A robot's wrist has an iron housing with a gear train on one side and cables on the other. The same cover closes both sides, so 100 are needed a year. The datum is the joint face, with x = 0 on the tilt axis.

- Gears: 194 mm across at x = 0, up to 40 mm high; 167 mm across at x = −201, up to 64 mm high. A motor shaft at x = −292 reaches 65 mm.
- At x = −201 the cover holds the outer ring of a tapered bearing, 47 mm across and 15.25 mm wide, from 67 mm up. It loads the cover with up to 9 kN.
- Two 6 mm dowels stand in the housing at x = 118.5 and x = −397.5. Their distance varies by ±0.13 mm.
- The bearing must stay in line with its partner in the housing.
- The gear side holds oil, which has to be filled and drained. The case may warm up by 40 K.

A light tub with a rim suits sand-cast A356. Its walls are 8 mm with 3° of draft, and it is 67 mm deep, which clears the wheel and the shaft.

Alignment is the hard part. Between the dowels aluminium grows by 10.5e-6 × 516 × 40 = 0.22 mm more than iron, and the dowels' distance varies too. Two round holes would jam. A round hole for the dowel nearer the bearing and a slot for the far one would fit, but the bearing wouldn't stay in line when the case is warm. It lies 197 mm from that hole, so it would move by 10.5e-6 × 197 × 40 = 0.083 mm against its partner, 82 mm away. The shaft would lean by 3.5 minutes of arc, where tapered bearings bear 2 to 4, and this would use up the 0.03 mm of backlash at its pinion.

So the cover has three slots, 6.02 mm wide and 7 mm long, which all point at the bearing: one along x for each of the two dowels, and one along y for a third dowel on the rim, at x = −201 and y = 110. The cover grows away from the bearing on all sides, and the slots' play moves it by 0.02 mm at most, which leans the shaft by less than 1 minute. Slots and bearing seat are milled in one set-up.

The housing's designer is asked for the third dowel, 6 mm like the others, in a hole that is reamed in one set-up with the housing's bearing seat. The cover can't do without it, as nothing else places it along x.

The seat lies in a thick boss and is 0.04 mm under size, as aluminium loosens when warm. Ten M6 screws hold the rim, on sealant. Two more bosses take M12 × 1.5 oil plugs, and their pilot holes first hold the casting for milling.

The part in FreeCAD (millimetres):

```python
"""Wrist cover."""

import math
import FreeCAD as App
import Part
from FreeCAD import Vector

STOCK = 3  # machining stock on castings
LEAD_IN = 1  # chamfer at the mouth of each seat
TIGHT = 0.04  # off the bearing's seat in the aluminium cover
SNUG = 0.02  # by which a slot is wider than its dowel
CLEARANCE = 6.6


def polar(radius, angle, centre=(0, 0)):
    return (centre[0] + radius * math.cos(math.radians(angle)), centre[1] + radius * math.sin(math.radians(angle)))


COUNTER_PINION_RADIUS = 3 * 12 / 2
IDLER_RADIUS = 3 * 30 / 2
TILT_GEAR_RADIUS = 3 * 62 / 2
COUNTER_BEARING = (20, 47, 15.25)
COUNTER_SHIM = (41, 47)
OIL_PLUG = (12, 10, 1.5)
SLOT_PLAY = 1

CASE_DEPTH, CASE_WALL, CASE_RIM, CASE_FLANGE, CASE_DRAFT = 67, 7, 23, 7, 3  # the cover's walls are 1 thicker than CASE_WALL
CASE_PIN = (6, 16)


def rim_points(circles, angles):
    """Points on the middle of a cover's rim: for each circle, the directions in which they lie."""
    return [polar(r + CASE_RIM - 7.5, a, (x, y)) for (x, y, r), some in zip(circles, angles) for a in some]


CASE_TOP = CASE_DEPTH + CASE_WALL + 1
COUNTER_BOSS = CASE_TOP + 16
PLUG_BOSSES = [(p, 28, CASE_TOP + 4) for p in ((58, 34), (-110, -68))]  # centre, diameter, top; to fill and to drain
IDLER_AT = (-TILT_GEAR_RADIUS - IDLER_RADIUS, 0)
ROOM_5 = [(0, 0, 103), (-291, 0, 91)]  # their hull is the room for the gears
COUNTER = (IDLER_AT[0] - IDLER_RADIUS - COUNTER_PINION_RADIUS, 0)
SCREWS = rim_points(ROOM_5, [(-85, -30, 30, 85), (95, 150, 210, 265)]) + [(-145, -112.5), (-145, 112.5)]
PINS = rim_points(ROOM_5, [(0,), (180,)]) + [(-201, 110)]  # their slots in the cover point at the countershaft, whose bearing so stays in line when the case is warm


def hull(circles, grow=0, z=0):
    """The outline round circles (x, y, radius) that are listed anticlockwise."""
    ways = [math.degrees(math.atan2(v - y, u - x) - math.acos((r - q) / math.hypot(u - x, v - y)))
            for (x, y, r), (u, v, q) in zip(circles, circles[1:] + circles[:1])]
    edges = []
    for k, (x, y, r) in enumerate(circles):
        sweep_angle = (ways[k] - ways[k - 1]) % 360
        arc = [Vector(*polar(r + grow, ways[k - 1] + share * sweep_angle, (x, y)), z) for share in (0, 0.5, 1)]
        edges.append(Part.Arc(*arc).toShape())
        u, v, q = circles[(k + 1) % len(circles)]
        edges.append(Part.LineSegment(arc[2], Vector(*polar(q + grow, ways[k], (u, v)), z)).toShape())
    return Part.Wire(edges)


def round_top(solid, top, radius):
    return solid.makeFillet(radius, [e for e in solid.Edges if e.CenterOfMass.z > top - 0.01])


def cushion(circles, grow, z0, z1, radius, taper):
    """A drafted extrusion with its far edge rounded."""
    inset = (z1 - z0) * math.tan(math.radians(taper))
    solid = Part.makeLoft([hull(circles, grow, z0), hull(circles, grow - inset, z1)], True, True)
    return round_top(solid, z1, radius)


def boss(centre, d, top):
    below = top - CASE_DEPTH + 8
    cone = Part.makeCone(d / 2 + 0.1 * below, d / 2, below, Vector(*centre, top - below))
    return round_top(cone, top, 2)


def dowel_slot(point, toward, d, depth):
    """A dowel's slot that points at toward, so the piece can grow away from there"""
    turn = math.degrees(math.atan2(toward[1] - point[1], toward[0] - point[0]))
    width, length = d + SNUG, d + SLOT_PLAY
    outline = hull([((length - width) / 2, 0, width / 2), ((width - length) / 2, 0, width / 2)], z=-1)
    slot = Part.Face(outline).extrude(Vector(0, 0, depth + 1))
    slot.Placement = App.Placement(Vector(*point, 0), App.Rotation(Vector(0, 0, 1), turn))
    return slot


def bearing_seat(centre):
    _, cup, width = COUNTER_BEARING
    r = (cup - TIGHT) / 2
    mouth = Vector(*centre, CASE_DEPTH)
    return [Part.makeCone(r + LEAD_IN, r, LEAD_IN, mouth),
            Part.makeCylinder(r, width, mouth),
            Part.makeCylinder(COUNTER_SHIM[0] / 2, width + 3, mouth)]


def wrist_cover_casting():
    """A tub with a rim, drafted from its joint face."""
    rim = cushion(ROOM_5, CASE_RIM, -STOCK, CASE_FLANGE, 1.5, CASE_DRAFT)
    tub = cushion(ROOM_5, CASE_WALL + 1, 0, CASE_TOP, 20, CASE_DRAFT)
    bosses = [boss(*b) for b in [(COUNTER, 92, COUNTER_BOSS), *PLUG_BOSSES]]
    room = cushion(ROOM_5, 0, -STOCK, CASE_DEPTH, 8, CASE_DRAFT)
    return rim.multiFuse([tub, *bosses]).removeSplitter().cut(room)


def make_wrist_cover():
    facing = Part.makeBox(600, 300, STOCK + 1, Vector(-450, -150, -STOCK - 1))
    tools = bearing_seat(COUNTER)
    tools += [Part.makeCylinder(CLEARANCE / 2, CASE_FLANGE + 2, Vector(*p, -1)) for p in SCREWS]
    tools += [dowel_slot(pin, COUNTER, CASE_PIN[0], CASE_FLANGE + 0.5) for pin in PINS]
    tools += [Part.makeCylinder(OIL_PLUG[0] / 2, top - CASE_DEPTH + 2, Vector(*p, CASE_DEPTH - 1)) for p, _, top in PLUG_BOSSES]
    return wrist_cover_casting().cut(facing).cut(tools)


result = make_wrist_cover()
Part.show(result)
```
